When a robot's sprung wheel hits a door threshold, something must end its upward travel softly. That is this part's only job.

- It sits on a fixed upright shaft of 12 mm diameter, directly under a steel plate.
- A ball bushing rises on the same shaft. At rest its flat top face is 60 mm below the plate, and it must be stopped after 13 mm.
- A coil spring of 18.4 mm inside diameter surrounds the shaft over the same length and must not rub.
- Each stop takes up to 250 N.
- It must stay up by itself while the spring is being fitted.
- Two serve each wheel: 4,000 a year.

The space is a narrow ring between shaft and spring, so a plain sleeve fills it best. The length follows from the travel: 60 - 13 = 47 mm.

The outside is 16 mm, which leaves about 1 mm to the spring all round. The bore is 11.7 mm, 0.3 smaller than the shaft, so the sleeve grips where it is pushed and needs no clip or glue.

On the shaft its end face has about 88 mm². At 250 N that is 2.8 MPa, a pressure that TPU can take while it yields a little; a metal sleeve would pass the knock straight into the plate.

There is nothing to mould. The part is cut from tube, and a different travel needs only a different length.

The model, in FreeCAD:

```python
"""Bump stop."""

import FreeCAD as App
import Part
from FreeCAD import Vector

TRUNK_FOOT = (229, 266)
TRUNK_Z = TRUNK_FOOT[1]
DECK_Z = TRUNK_Z
FLANGE_Z = 200
GUIDE_D = 12
STOP_TUBE_D = 16
STOP_TUBE_GRIP = 0.3
BUSH_FLANGE = (42, 27, 6)
WHEEL_RISE = 13
SPRING_Z = FLANGE_Z + BUSH_FLANGE[2]
BUMP_STOP_H = DECK_Z - SPRING_Z - WHEEL_RISE
outer = STOP_TUBE_D
bore = GUIDE_D - STOP_TUBE_GRIP
length = BUMP_STOP_H

tube = Part.makeCylinder(outer / 2, length).cut(Part.makeCylinder(bore / 2, length))

result = tube
Part.show(result)
```
